- This cover closes a dry housing under water and carries an upright pump motor.
- Datum: x from the robot's centre plane, y rearward from mid-wheelbase, z from the pool floor.
- Box below: joint plane z 120.4, opening x ±119.5, y −136.5 to −35.5, cord seal outside it. Screws 3.5 mm at x 0, ±56, ±112 on y −148.5 and −23.5, and at x ±131.5, y −86.
- Pump axis x 0, y −87. The 52 mm can's face is at z 147. Its mounting plate, 78 x 48, has its top at z 152 and screws at x ±33, y −87 ±12.
- A 23.9 mm seal sleeve passes out upward. Its O-ring sits at z 162.6 to 165.9.
- Water guide: two screws at x ±44, y −87, seat z 185.
- Two 36 mm gearmotors lie crosswise in the box, with their axes at y −115.4, z 91. Each reaches from x ±28 out to its bracket at x ±105, and needs a rib over its can in case the robot is dropped.
- Panel sockets: M20 at (77, −105), M12 at (−68, −96) and (−95, −98).
- Two foam floats at (±93, −52), each with two 8.6 mm holes 30 mm apart.
- Depth 2.5 m, chlorinated; 20,000 a year.

Only the pump needs height, so the cover is a low pan with its roof at z 133 and a tower of 98 x 64 mm over the motor, up to z 164.5. The flat pan leaves room for the sockets and floats.

It is moulded in PC-ABS with 3.5 mm walls. At 0.025 MPa the pan's 101 mm span sees 0.5 x 0.025 x (101/3.5)² = 10 MPa.

A collar on the tower ends at z 169. Its bore is about 24.1 mm and surrounds the whole O-ring. Four bosses inside the tower take the motor's plate from below, and two outside rise to z 185 for the water guide.

A lip reaches 3 mm into the box with 0.25 mm of play and centres the cover before the screws go in. Each float is pressed onto two hollow pegs, slightly larger than its holes, so it needs no screws.

The part in CadQuery (millimetres):

```python
"""Unit top."""

import math
import cadquery as cq

DRAFT = 1
LEAST_DRAFT = 0.6
WHEELBASE = 300
AXLE_Y = WHEELBASE / 2
AXLE_Z = 71
MODULE = 2
RING_TEETH = 54
PINION_TEETH = 14
DRIVE_ANGLE = 30  # the drive pinion lies behind and above the front axle
DRIVE_OFFSET = MODULE * (RING_TEETH - PINION_TEETH) / 2
DRIVE_Y = -AXLE_Y + DRIVE_OFFSET * math.cos(math.radians(DRIVE_ANGLE))
DRIVE_Z = AXLE_Z + DRIVE_OFFSET * math.sin(math.radians(DRIVE_ANGLE))
PUMP_Y = -87
BOX_X, BOX_Y, BOX_CORNER, BOX_WALL = 123, (-140, -32), 10, 3.5
BOX_JOINT_Z = 120.4
BOX_FLANGE = 13
BOX_SCREWS = [*((x, y) for x in (-112, -56, 0, 56, 112) for y in (BOX_Y[0] - 8.5, BOX_Y[1] + 8.5)), (BOX_X + 8.5, -86), (-BOX_X - 8.5, -86)]
PAN_Z, TOWER_Z, TOWER_X, TOWER_Y = 133, 164.5, 49, 32
MOTOR_X = 105
MOTOR_D = 36
CRADLE_X, CRADLE_T, CRADLE_BORE = 53, 2.6, MOTOR_D + 0.8  # ribs of both halves, just clear of the gearmotors' cans
SHEET = 2
PUMP_Z = 147
PUMP_PLATE_SCREWS = [(x, y) for x in (33, -33) for y in (12, -12)]
GUIDE_Z = 185
GUIDE_SCREWS = [(44, PUMP_Y), (-44, PUMP_Y)]
CARRIER_D = 24
CARRIER_FLANGE_T = 3
COLLAR_Z = 169
POWER_AT, SIGNAL_AT = (77, -105), [(-68, -96), (-95, -98)]
FLOAT_AT = (93, -52)
FLOAT_PEGS = (-15, 15)
FLOAT_PEG_D = 9


def slope(degrees):
    return math.tan(math.radians(degrees))


def rect(u0, u1, v0, v1, r=0):
    return u0, u1, v0, v1, r


def outline(plan, by=0):
    """A rectangle with round corners, moved outward."""
    u0, u1, v0, v1, r = plan
    sketch = cq.Sketch().rect(u1 - u0 + 2 * by, v1 - v0 + 2 * by)
    return sketch.vertices().fillet(r + by).reset() if r else sketch


def block(plan, base, tip, draft=0, by=0):
    """An outline, from one level to another; it narrows by the draft toward the tip."""
    u0, u1, v0, v1, _ = plan
    start = cq.Workplane("XY", origin=((u0 + u1) / 2, (v0 + v1) / 2, base))
    first = outline(plan, by)
    if not draft:
        return start.placeSketch(first).extrude(tip - base)
    last = outline(plan, by - abs(tip - base) * slope(draft))
    return start.placeSketch(first, last.moved(cq.Location((0, 0, tip - base)))).loft(ruled=True)


def turned(profile, at=(0, 0)):
    """A profile of (radius, level), turned about the vertical through a point."""
    return cq.Workplane("XZ").polyline(profile).close().revolve(360, (0, 0), (0, 1)).translate((at[0], at[1], 0))


def boss(at, root, tip, screw=3.5):
    """A tube with the pilot hole and lead-in for a thread-forming screw."""
    pilot, outer, way, grow = round(0.8 * screw, 1) / 2 + 0.05, screw + 0.4, math.copysign(1, root - tip), taper(abs(root - tip))
    return turned([(pilot - grow, root), (outer + grow, root), (outer, tip), (pilot + 0.4, tip), (pilot, tip + way * 0.6)], at)


def bores(spots, d, low, high):
    return cq.Workplane("XY", origin=(0, 0, low)).pushPoints(spots).circle(d / 2).extrude(high - low)


def taper(length):
    return length * slope(LEAST_DRAFT)


BOX_PLAN = rect(-BOX_X, BOX_X, *BOX_Y, BOX_CORNER)
DRIVE_AT = (DRIVE_Y, DRIVE_Z)


def band(inner, outer, low, high):
    """A ring round the box's rim, between two offsets."""
    return block(BOX_PLAN, low, high, by=outer).cut(block(BOX_PLAN, low, high, by=inner))


def cradles(front, rear, root, tip):
    """A rib at the tail of each gearmotor; it takes the motor's weight off the bracket when the robot is dropped."""
    rib = block(rect(CRADLE_X - CRADLE_T / 2, CRADLE_X + CRADLE_T / 2, front, rear), root, tip, LEAST_DRAFT)
    rib = rib.cut(cq.Workplane("YZ").center(*DRIVE_AT).circle(CRADLE_BORE / 2).extrude(MOTOR_X))
    return rib, rib.mirror("YZ")


def hood_body(inset=0):
    pan = block(BOX_PLAN, BOX_JOINT_Z - 2 * inset, PAN_Z - inset, 2 * DRAFT, by=-3.2 - inset)
    tower = rect(-TOWER_X, TOWER_X, PUMP_Y - TOWER_Y, PUMP_Y + TOWER_Y, 26)
    return pan.union(block(tower, TOWER_Z - inset, PAN_Z - 5 - inset, -DRAFT, by=-inset))


PEG_AT = [(side * (FLOAT_AT[0] + dx), FLOAT_AT[1]) for dx in FLOAT_PEGS for side in (1, -1)]
PUMP_SCREWS = [(x, PUMP_Y + y) for x, y in PUMP_PLATE_SCREWS]
PUMP_PLATE_Z = PUMP_Z + CARRIER_FLANGE_T

inside, bore = TOWER_Z - BOX_WALL, CARRIER_D / 2 + 0.1
seat = [(0, inside), (bore + 0.5, inside), (bore, inside + 1.2), (bore - 0.07, COLLAR_Z), (0, COLLAR_Z)]
collar_r, collar_base = (CARRIER_D + 6.4) / 2, TOWER_Z - 1
collar = [(0, collar_base), (collar_r, collar_base), (collar_r - (COLLAR_Z - collar_base) * slope(DRAFT), COLLAR_Z), (0, COLLAR_Z)]
float_peg = [(2.2, PAN_Z - 0.5), (FLOAT_PEG_D / 2 + 0.15, PAN_Z - 0.5), (FLOAT_PEG_D / 2 - 0.15, PAN_Z + 25), (FLOAT_PEG_D / 2 - 1, PAN_Z + 26),
             (2.5, PAN_Z + 26)]

top = (
    hood_body()
    .union(block(BOX_PLAN, BOX_JOINT_Z, BOX_JOINT_Z + BOX_WALL, DRAFT, by=BOX_FLANGE))
    .union(band(-6.6, -BOX_WALL - 0.25, BOX_JOINT_Z - 3, BOX_JOINT_Z))
    .union(turned(collar, (0, PUMP_Y)))
    .cut(hood_body(BOX_WALL))
)
for at in PUMP_SCREWS:
    top = top.union(boss(at, TOWER_Z - BOX_WALL + 0.5, PUMP_PLATE_Z + SHEET))
for at in GUIDE_SCREWS:
    top = top.union(boss(at, TOWER_Z - 0.5, GUIDE_Z))
for rib in cradles(BOX_Y[0] + BOX_WALL + 2, DRIVE_Y + CRADLE_BORE / 2 + 8, PAN_Z - BOX_WALL + 0.5, DRIVE_Z + 7):
    top = top.union(rib)
for at in PEG_AT:
    top = top.union(turned(float_peg, at))

result = (
    top.cut(turned(seat, (0, PUMP_Y)))
    .cut(bores(BOX_SCREWS, 3.9, BOX_JOINT_Z - 1, BOX_JOINT_Z + 5))
    .cut(bores([POWER_AT], 20.2, PAN_Z - 5, PAN_Z + 1))
    .cut(bores(SIGNAL_AT, 12.2, PAN_Z - 5, PAN_Z + 1))
)
```
